Ahead of a ship model's bow, two parallel rails, 20 mm square and 50 mm apart between centres, need a bridge on top to carry a mast with a tracking marker. The mast's foot is 20 mm wide with two M4 screws 38 mm apart, and the mast weighs under 0.1 kg with its marker 365 mm up; a corner bracket at each rail holds the bridge by its aft face. The fittings use M4 nuts for 6 mm slots, and spray reaches everything. A second one lies on the deck, end-on against another bar and held by one bracket, so two are needed a year.

The fittings already ask for 6 mm slots, so the piece is a length of 20 × 20 mm slotted aluminium extrusion, sawn square. It needs no drilling: the nuts slide in from the ends, and the mast can be shifted sideways before it is tightened.

Its length is 50 + 20 = 70 mm, flush with the rails' outer faces, so nothing sticks out to catch leads. Strength does not decide anything here: 1 N acting sideways at the marker gives 365 N mm on a section modulus of about 740 mm³, or 0.5 MPa. The ends stay open, so the bar is tumbled to take off the saw's burrs.

CAD program (build123d, mm):

```python
"""Short bar."""

from build123d import *

BAR = 20
BAR_BORE = 4.2
BAR_CORE = 3.8
BAR_SPOT = 10
SLOT = [(3.1, 10), (3.1, 8.2), (5.5, 8.2), (5.5, 6.6), (2.8, 3.9)]
SHORT_L = 70
X = Vector(1, 0, 0)
Z = Vector(0, 0, 1)
CUT = Mode.SUBTRACT


def boss(start, way, d, length, mode=Mode.ADD):
    with Locations(Plane(start, z_dir=way)):
        Cylinder(d / 2, length, align=(Align.CENTER, Align.CENTER, Align.MIN), mode=mode)


def bore(start, way, d, length):
    boss(start, way, d, length, CUT)


def bar_section():
    with BuildSketch() as sketch:
        RectangleRounded(BAR, BAR, 1)
        with PolarLocations(0, 4):
            Polygon(*SLOT[::-1], *[(-x, y) for x, y in SLOT], align=None, mode=CUT)
        Circle(BAR_BORE / 2, mode=CUT)
    return sketch.sketch


length = SHORT_L
holes = ()
d = 4.5
thread = 0

with BuildPart() as bar:
    extrude(bar_section(), length / 2, both=True)
    for z in holes:
        bore((-BAR / 2, 0, z), X, d, BAR)
        if d < 5:
            bore((BAR_CORE, 0, z), X, BAR_SPOT, BAR / 2)
    if thread:
        bore((0, 0, length / 2), -Z, 5, thread)

result = bar.part
```
